Water leaves a pool robot upward, straight from a propeller. Children may find the machine on the deck, so the outlet needs a guard.

Heights are from the floor of the round recess in which the guard lies:

- recess 105 mm across; the skin round it is about 5 mm higher at its lowest point, and the guard may stand up to 5 mm above that;
- outlet 66 mm across in the middle;
- the propeller's end is 24 mm below, and the head of the screw in it 21 mm;
- two 3.5 mm screws, opposite each other on a 42 mm radius, also clamp the sheet under the guard;
- four 4.5 mm holes on the same radius, 60° and 120° round from the screws, let trapped air out from under the sheet and must stay open.

No opening over the outlet may admit an 8.6 mm test finger, yet about 15 m³/h must pass. Sun and chlorine. 4,000 a year.

The test finger sets the spacing and the flow sets how thin the vanes are. Fourteen curved vanes, 1.6 mm thick, swirl out from an 11 mm hub and leave gaps of 8.4 mm. Twelve would leave nearly 10 and fail. The vanes are only 3 mm deep, to hold the water back little. Whether a finger pressed in can spread them by 0.2 mm has to be tested.

Round them lies a ring, 98 mm across and 9 mm high, which stands about 4 mm above the skin at its lowest point. It is hollow underneath, with walls of two to three millimetres, because a solid ring would sink as it cools. The hollow also collects the air from the four holes, and notches 9 mm wide and 1.5 mm high in its foot let it out, all but some 11 ml that stays above them.

The screws stand in solid posts. Their heads bear 3.7 mm below the ring's face and end about 0.8 mm under it, so nothing catches a hand or a hose. ASA takes the sun, and the open shape leaves a two-part injection mould without slides. The vanes run on over the ring as low beads.

The model, in build123d:

```python
"""Grille."""

import math
from build123d import *

DRAFT = 0.6
RIB_BLEND = 0.7
OUTLET_D = 66
GRILLE_D, GRILLE_H, GRILLE_VANES, GRILLE_SCREW_R, GRILLE_SCREW_ANGLE = 98, 9, 14, 42, -40
UP = (Align.CENTER, Align.CENTER, Align.MIN)
CUT = Mode.SUBTRACT


def tan(degrees):
    return math.tan(math.radians(degrees))


def polar(r, degrees):
    return r * math.cos(math.radians(degrees)), r * math.sin(math.radians(degrees))


def outline(points, plane=Plane.XZ):
    """A closed sketch through the points; a third number rounds that corner."""
    with BuildSketch() as sketch:
        Polygon(*[p[:2] for p in points], align=None)
        for p in points:
            if len(p) > 2:
                fillet(sketch.vertices().sort_by_distance((p[0], p[1], 0))[0], p[2])
    return plane * sketch.sketch


def peg(d, z0, z1, draft=DRAFT, mode=Mode.ADD):
    """A round boss or hole at the current locations, d across at z0 and smaller toward z1."""
    less = abs(z1 - z0) * tan(draft)
    with Locations((0, 0, min(z0, z1))):
        if less:
            Cone(*(d / 2, d / 2 - less)[:: 1 if z1 > z0 else -1], abs(z1 - z0), align=UP, mode=mode)
        else:
            Cylinder(d / 2, abs(z1 - z0), align=UP, mode=mode)


def bore(d, z0, z1):
    peg(d, z0, z1, 0, CUT)


GRILLE_SCREWS = [polar(GRILLE_SCREW_R, GRILLE_SCREW_ANGLE + turn) for turn in (0, 180)]
AIR_VENT_ANGLES = [GRILLE_SCREW_ANGLE + turn for turn in (60, 120, 240, 300)]  # the air under the shell leaves through the grilles


def grille_vanes(r0, r1, z):
    """Curved vanes that swirl out from the middle."""
    with BuildSketch(Plane.XY.offset(z)) as vanes:
        with BuildSketch(mode=Mode.PRIVATE) as vane:
            SlotArc(Edge.make_three_point_arc(polar(3, 0), polar(24, 38), polar(46, 88)), 1.6)
        with PolarLocations(0, GRILLE_VANES, 10):
            add(vane.sketch)
        Circle(r1, mode=Mode.INTERSECT)
        Circle(r0, mode=CUT)
    return vanes.sketch


def grille_hollow():
    r, bore_r = GRILLE_D / 2, OUTLET_D / 2
    return outline([(bore_r + 2.2, 0), (r - 2.2, 0), (r - 2.6, GRILLE_H - 3.2, 2), (bore_r + 2.4, GRILLE_H - 3.2, RIB_BLEND)])


def grille_vents():
    """Notches in the foot of the skirt."""
    with BuildPart() as vents:
        with Locations(*[Rot(0, 0, angle) * Pos(GRILLE_D / 2, 0) for angle in AIR_VENT_ANGLES]):
            Box(7, 9, 1.5, align=UP)
    return vents.part


r, bore_r, deck = GRILLE_D / 2, OUTLET_D / 2, GRILLE_H - 0.8
with BuildPart() as grille:
    revolve(outline([(bore_r, 0), (r, 0), (r - 0.5, deck, 4), (bore_r + 2, deck), (bore_r + 2, GRILLE_H), (bore_r - 0.2, GRILLE_H)]), Axis.Z)
    revolve(grille_hollow(), Axis.Z, mode=CUT)
    add(grille_vents(), mode=CUT)
    extrude(grille_vanes(4, bore_r + 1, GRILLE_H - 3), 3)
    extrude(grille_vanes(bore_r + 1, r - 5, deck - 0.5), 1.3)  # the vanes run on as beads over the ring
    peg(11, GRILLE_H - 3, GRILLE_H, 0)
    with Locations(*GRILLE_SCREWS):
        peg(10.5, deck - 1, 0)
        bore(4, 0, GRILLE_H)
        peg(7.6, GRILLE_H, GRILLE_H - 4.5, mode=CUT)

result = grille.part
```
